Two front lights show a toy quadcopter's heading. This piece brings the light of one lamp to the outside of the nose.

- Datum: the centre of the light's outer end, with depth counted inward.
- It shows through an oval window in the shell, 4.7 × 2.5 mm at the front, which narrows to 4.6 × 2.4 mm at 5.5 mm depth.
- The lamp is a 3 mm LED on the same axis. Its dome ends at 7.64 mm depth, and its 3.8 mm flange starts at 11.8 mm.
- A ledge of the shell supports the piece from below at 9.1 mm depth, 2.63 mm under the axis.
- It is glued in, and the lamp is glued to it.
- The light should look even, not like a bright dot.
- 200,000 a year.

An even glow in an oval window, from a round lamp almost 8 mm behind it, calls for a short light pipe. Milky polycarbonate spreads the light, and moulding gives the oval and the lamp's seat in one shot.

The pipe is 4.4 × 2.2 mm near the front and 6.6 mm long. It widens by about 0.1 mm toward the back, which gives draft and takes up some of the play in the window. The first 0.6 mm narrows to 3.4 × 1.2 mm, so the pipe finds the window easily.

Behind it is a round cup, 5.2 mm across and 4 mm long, which is too big to pass the window and rests on the ledge. Its 3.2 mm bore takes the 3 mm lamp with 0.1 mm all round for glue. The bore is 3 mm deep, so the dome ends just short of its floor and the flange stays outside.

The model, in build123d:

```python
"""Light lens. An oval light pipe with a cup for a 3 mm LED. The pipe's tip is at the origin, and it shines along -y."""

from math import cos, radians, tan
from build123d import *

DRAFT = 0.7
FIT = 0.2  # on the diameter, wherever a moulded piece turns or slides in
SLIT_Z = 38.1
LIGHT_X = 17.4
LIGHT_W = 4.4
LIGHT_H = 2.2
LIGHT_ROD, LIGHT_CUP, LIGHT_CUP_D = 6.6, 4, 5.2


def oblong(x0, x1, y0, y1, r=0):
    return [(x0, y0, r), (x1, y0, r), (x1, y1, r), (x0, y1, r)]


def centred(at, width, length, r=0):
    return oblong(at[0] - width / 2, at[0] + width / 2, at[1] - length / 2, at[1] + length / 2, r)


def turns(corners):
    """Each corner with its radius and the directions of the sides that arrive and leave."""
    points = [Vector(c[0], c[1]) for c in corners]
    for k, (c, p) in enumerate(zip(corners, points)):
        yield p, c[2] if len(c) > 2 else 0, (p - points[k - 1]).normalized(), (points[(k + 1) % len(points)] - p).normalized()


def outline(corners, plane=Plane.XY):
    """The sketch of a polygon with rounded corners."""
    bends = []
    for p, r, a, b in turns(corners):
        half = radians(a.get_angle(b)) / 2
        bends.append((p - a * r * tan(half), p + (b - a).normalized() * r * (1 / cos(half) - 1), p + b * r * tan(half)) if r else (p,))
    edges = []
    for bend, following in zip(bends, [*bends[1:], bends[0]]):
        edges += [Edge.make_three_point_arc(*bend)] if len(bend) == 3 else []
        edges.append(Edge.make_line(bend[-1], following[0]))
    return plane * Face(Wire(edges))


def blend(levels, mode=Mode.ADD, plane=Plane.XY):
    """A ruled loft through (height, corners)."""
    loft([outline(corners, plane.offset(z)) for z, corners in levels], ruled=True, mode=mode)


def pins(places, d, start, end, draft=DRAFT, mode=Mode.ADD, plane=Plane.XY):
    """Round bosses of diameter d at the start, which narrow by their draft toward the end."""
    radii = [d / 2, d / 2 - abs(end - start) * tan(radians(draft))][:: 1 if end > start else -1]
    with Locations([plane.location * Pos(x, y, (start + end) / 2) for x, y in places]):
        if draft:
            Cone(*radii, abs(end - start), mode=mode)
        else:
            Cylinder(d / 2, abs(end - start), mode=mode)


def holes(places, d, start, end, draft=0, plane=Plane.XY):
    pins(places, d, start, end, draft, Mode.SUBTRACT, plane)


FRONT_VIEW = Plane.XZ  # sketches are (x, z), and heights run toward the nose


def light_oval(side=0, grow=0):
    return centred((side * LIGHT_X, SLIT_Z if side else 0), LIGHT_W + 2 * grow, LIGHT_H + 2 * grow, LIGHT_H / 2 + grow - 0.05)


with BuildPart() as lens:
    blend([(0, light_oval(0, -0.5)), (-0.6, light_oval()), (-LIGHT_ROD, light_oval(0, 0.06))], plane=FRONT_VIEW)
    pins([(0, 0)], LIGHT_CUP_D, -LIGHT_ROD - LIGHT_CUP, -LIGHT_ROD, plane=FRONT_VIEW)
    holes([(0, 0)], 3 + FIT, -LIGHT_ROD - LIGHT_CUP, -LIGHT_ROD - 1, plane=FRONT_VIEW)

result = lens.part
```
